Holds the locking balls of a robot tool changer and passes the tool's load to the robot. Heights are from its flange's front face.
- Body: 148 mm H7 pocket, 15 mm deep; the flange stands 1 mm proud. The part also keeps in a 105.9 mm cylinder cover at the pocket's floor.
- From behind: six M8 screws on a 134 mm circle, reaching 8 mm in; two 6 mm dowels on 125 mm.
- Six M10 robot bolts on 125 mm, heads sunk.
- Twelve 15 mm balls, centres at +15 mm, moving from 45.2 to 50.2 mm radius. They must not fall out when no tool is on.
- Inside: a sliding 87.9 mm cam.
- Outside: the tool's 106 mm bore, which this part must find from 2 mm off centre. Room ends at +30 mm.
- Two guide pins on 133 mm: 9.99 mm shanks 8 mm deep, then M6.
- Loads: 23 kN pull from the tool and 5.5 kN more from the cam's push, 1,200 N m tilt, 8.3 kN sideways on each pin.
- 300 a year, in oil mist.

Balls, cam and pins all bear on this part, so it is 420 stainless steel: turned and drilled soft, hardened, then ground on its fits.

Flange and nose are one piece, so the pull needs no joint between them. The nose is 105.8 mm outside and 88 mm inside. At the ball holes the webs are at least 7.8 mm wide and 8.9 mm thick: (23 + 5.5) kN / (12 × 69 mm²) = 34 MPa.

Each ball hole is 15.1 mm and narrows to 14.8 mm in its last 0.7 mm. That lip stops a ball at 50.98 mm radius, just beyond its working place.

The nose is 27 mm high with a 30° chamfer, which takes in 2 mm of offset even before the tool's own lead-in.

The flange is 16 mm thick. Counterbores 11 mm deep sink the robot's bolt heads and leave 5 mm under them, so those bolts help to hold this part against the pull. Pin seats are ground to H5.

The model, in FreeCAD:

```python
"""Ball collar."""

import math
import FreeCAD as App
import Part
from FreeCAD import Vector


def tan(degrees):
    return math.tan(math.radians(degrees))


def spaced(first, count):
    return [first + k * 360 / count for k in range(count)]


M6 = (6, 1, 5)
M8 = (8, 1.25, 6.8)
DRILL_POINT = 140
EDGE = 0.5  # broken edges and the mouths of holes
THREAD_MOUTH = 0.2
TAP_LEAD = 2.5  # pitches that a tap runs on past the full thread
ROOT = 0.5  # radius of inside corners in hardened pieces
LEAD = 1  # lead-in of pilots and seats
ISO_R, ISO_ANGLES = 62.5, spaced(0, 6)
M10_CLEAR = 11
FLANGE_D = 148
FLANGE_T = 16
TIE_R, TIE_ANGLES = 67, spaced(15, 6)  # the M8 screws that hold the collar from behind
TIE_THREAD = 8.5
DOWEL_ANGLES = spaced(145, 2)
DOWEL_SEAT_D = 5.99  # ground under size, so that the thinnest dowel still grips
COUPLING_D, COLLAR_PLAY, FLANGE_PLAY = 106, 0.2, 0.05
COLLAR_R = (COUPLING_D - COLLAR_PLAY) / 2
COLLAR_BORE_D, COLLAR_H, COLLAR_NOSE, COLLAR_ROOT = 88, 27, 3.5, 0.8
NOSE_ANGLE = 30
BOLT_BORE_D, BOLT_BORE_DEPTH = 17, 11
BALL_Z = 15
BALL_ANGLES = spaced(25, 12)
BALL_HOLE_D, BALL_MOUTH_D, BALL_LIP_R = 15.1, 14.8, 52.2  # the narrow mouth keeps each ball in
PIN_R, PIN_ANGLES = 66.5, spaced(102, 2)
PIN_D = 10
PIN_SEAT = 8


def half_section(*points):
    """Half of a turned section through (radius, z) corners; a third number rounds that (square) corner."""
    corners = [Vector(p[0], 0, p[1]) for p in points]
    edges = []
    last = corners[-1]
    for k, corner in enumerate(corners):
        if len(points[k]) == 3:
            radius = points[k][2]
            before = (corners[k - 1] - corner).normalize() * radius
            after = (corners[(k + 1) % len(corners)] - corner).normalize() * radius
            middle = corner + (before + after) * (1 - math.sqrt(0.5))
            edges.append(Part.LineSegment(last, corner + before).toShape())
            edges.append(Part.Arc(corner + before, middle, corner + after).toShape())
            last = corner + after
        else:
            edges.append(Part.LineSegment(last, corner).toShape())
            last = corner
    return Part.Face(Part.Wire(edges))


def turned(section):
    return section.revolve(Vector(0, 0, 0), Vector(0, 0, 1), 360)


def point_length(d, point=DRILL_POINT):
    return d / 2 / tan(point / 2)


def tapped_depth(thread, length):
    """How deep the tap goes for this length of full thread."""
    return round(length + TAP_LEAD * thread[1], 1)


def drilled_depth(thread, length):
    """A blind thread is drilled a little deeper than it is tapped."""
    return math.ceil(2 * (tapped_depth(thread, length) + 1.5 * thread[1])) / 2


def hole(*steps, mouth=0, point=180, root=0):
    """The room of a stepped hole that goes down from z = 0; steps: (diameter, depth)."""
    first = steps[0][0] / 2
    points, top = [(0, 0), (first + mouth, 0)], mouth
    for d, depth in steps:
        points += [(d / 2, -top), (d / 2, -depth)]
        top = depth
    points.append((0, -top - round(point_length(steps[-1][0], point), 3)))
    if root:
        points[3] += (root,)
    return turned(half_section(*dict.fromkeys(points)))


def tapped(thread, length, mouth=THREAD_MOUTH, point=DRILL_POINT):
    return hole((thread[0], tapped_depth(thread, length)), (thread[2], drilled_depth(thread, length)), mouth=mouth, point=point)


def around(angle):
    return App.Placement(Vector(0, 0, 0), App.Rotation(Vector(0, 0, 1), angle))


def on_circle(radius, angles, z, up=True):
    """Places on a bolt circle, on a face that looks up or down."""
    place = App.Placement(Vector(radius, 0, z), App.Rotation(Vector(1, 0, 0), 0 if up else 180))
    return [around(a) * place for a in angles]


def on_rim(radius, angles, z):
    """Places on a rim, looking outward."""
    place = App.Placement(Vector(radius, 0, z), App.Rotation(Vector(0, 1, 0), 90))
    return [around(a) * place for a in angles]


def cut(shape, room, places):
    return shape.cut([room.transformed(place.toMatrix()) for place in places])


flange, bore = (FLANGE_D - FLANGE_PLAY) / 2, COLLAR_BORE_D / 2
collar = turned(half_section(
    (bore, LEAD - FLANGE_T), (bore + LEAD * tan(NOSE_ANGLE), -FLANGE_T),
    (flange - LEAD, -FLANGE_T), (flange, LEAD - FLANGE_T), (flange, -EDGE), (flange - EDGE, 0),
    (COLLAR_R, 0, COLLAR_ROOT), (COLLAR_R, COLLAR_H - COLLAR_NOSE), (COLLAR_R - COLLAR_NOSE * tan(NOSE_ANGLE), COLLAR_H),
    (bore + EDGE, COLLAR_H), (bore, COLLAR_H - EDGE)))
collar = cut(collar, hole((BALL_MOUTH_D, COLLAR_R - BALL_LIP_R), (BALL_HOLE_D, COLLAR_R - bore + 1)), on_rim(COLLAR_R, BALL_ANGLES, BALL_Z))
collar = cut(collar, hole((BOLT_BORE_D, BOLT_BORE_DEPTH), (M10_CLEAR, FLANGE_T), root=ROOT), on_circle(ISO_R, ISO_ANGLES, 0))
collar = cut(collar, hole((PIN_D, PIN_SEAT), (M6[0], FLANGE_T), mouth=EDGE, root=ROOT), on_circle(PIN_R, PIN_ANGLES, 0))
collar = cut(collar, hole((DOWEL_SEAT_D, FLANGE_T), mouth=EDGE), on_circle(ISO_R, DOWEL_ANGLES, 0))
collar = cut(collar, tapped(M8, TIE_THREAD), on_circle(TIE_R, TIE_ANGLES, -FLANGE_T, up=False))

result = collar
Part.show(result)
```
